Two M12 proximity sensors tell a robot's controller when its lifting plate is at the bottom or top of its travel, and this part holds them; 300 are needed a year. Measure from the lift's flat base and from the vertical line of the lifting plate's inner edge. The plate is 8 mm thick, and its underside moves between 53 and 113 mm above the base. The sensors lie level and look at the edge from 2 mm away, with their axes at 52 and 122 mm, adjustable by a few millimetres at assembly. They are 50 mm long and clamped by 17 mm nuts. The base has two M5 threads 35 mm from the edge line, 20 mm apart along it. A deck above comes down to 145 mm. There is no load beyond the sensors and their cables.

This is an L of 3 mm S235, laser-cut and bent once, then zinc plated. The sensors weigh little, so the sheet only has to stay put while their nuts are tightened.

The upright's outer face stands 15 mm from the plate's edge, which leaves room for a 4 mm nut in front and lets the sensor reach to its 2 mm gap. The foot turns away from the moving plate and runs 30 mm back over the two M5 threads, where a key reaches the screws from above.

Each sensor sits in an upright slot 12.5 mm wide with 8 mm of travel, so its switching point can be set 4 mm either way against the real plate. The part is 40 mm wide, more than twice the nuts' width. It ends at 138 mm, 16 mm above the upper sensor and 7 mm below the deck at its lowest.

CAD program (CadQuery, mm):

```python
"""Limit bracket. z = 0 is the lift's base; x = 0 is the upright's outer face, 15 mm from the lifting plate's edge, and x points away from that edge.
FRAME_TOP, LIFT_FLOOR, CARRIER_Z (the lifting plate's underside, raised) and LIMIT_Z are heights above the ground."""

import cadquery as cq

CLEAR = {3: 3.4, 4: 4.5, 5: 5.5, 6: 6.6, 8: 9, 10: 11}
STROKE = 60
FRAME_TOP = 165
LIFT_BASE_T = 8
LIFT_FLOOR = FRAME_TOP + LIFT_BASE_T
CARRIER_Z = 226 + STROKE
CARRIER_T = 8
LIMIT_T = 3
LIMIT_W = 40
LIMIT_FOOT = 30
LIMIT_SCREWS = [(20, -10), (20, 10)]
LIMIT_LEAD, LIMIT_SLOT = 1, 8  # a sensor answers so far before the carrier's edge reaches its axis; it is set in a slot
LIMIT_Z = (CARRIER_Z - STROKE - LIMIT_LEAD, CARRIER_Z + CARRIER_T + LIMIT_LEAD)

top = LIMIT_Z[1] - LIFT_FLOOR + 16

part = (
    cq.Workplane("XZ")
    .polyline([(0, 0), (LIMIT_FOOT, 0), (LIMIT_FOOT, LIMIT_T), (LIMIT_T, LIMIT_T), (LIMIT_T, top), (0, top)])
    .close()
    .extrude(LIMIT_W / 2, both=True)
    .edges(cq.selectors.NearestToPointSelector((LIMIT_T, 0, LIMIT_T)))
    .fillet(LIMIT_T)
    .edges(cq.selectors.NearestToPointSelector((0, 0, 0)))
    .fillet(2 * LIMIT_T)
)

screws = cq.Workplane("XY").pushPoints(LIMIT_SCREWS).circle(CLEAR[5] / 2).extrude(LIMIT_T)
slots = (
    cq.Workplane("YZ")
    .pushPoints([(0, z - LIFT_FLOOR) for z in LIMIT_Z])
    .slot2D(LIMIT_SLOT + 12.5, 12.5, 90)
    .extrude(LIMIT_T)
)

result = part.cut(screws).cut(slots)
```
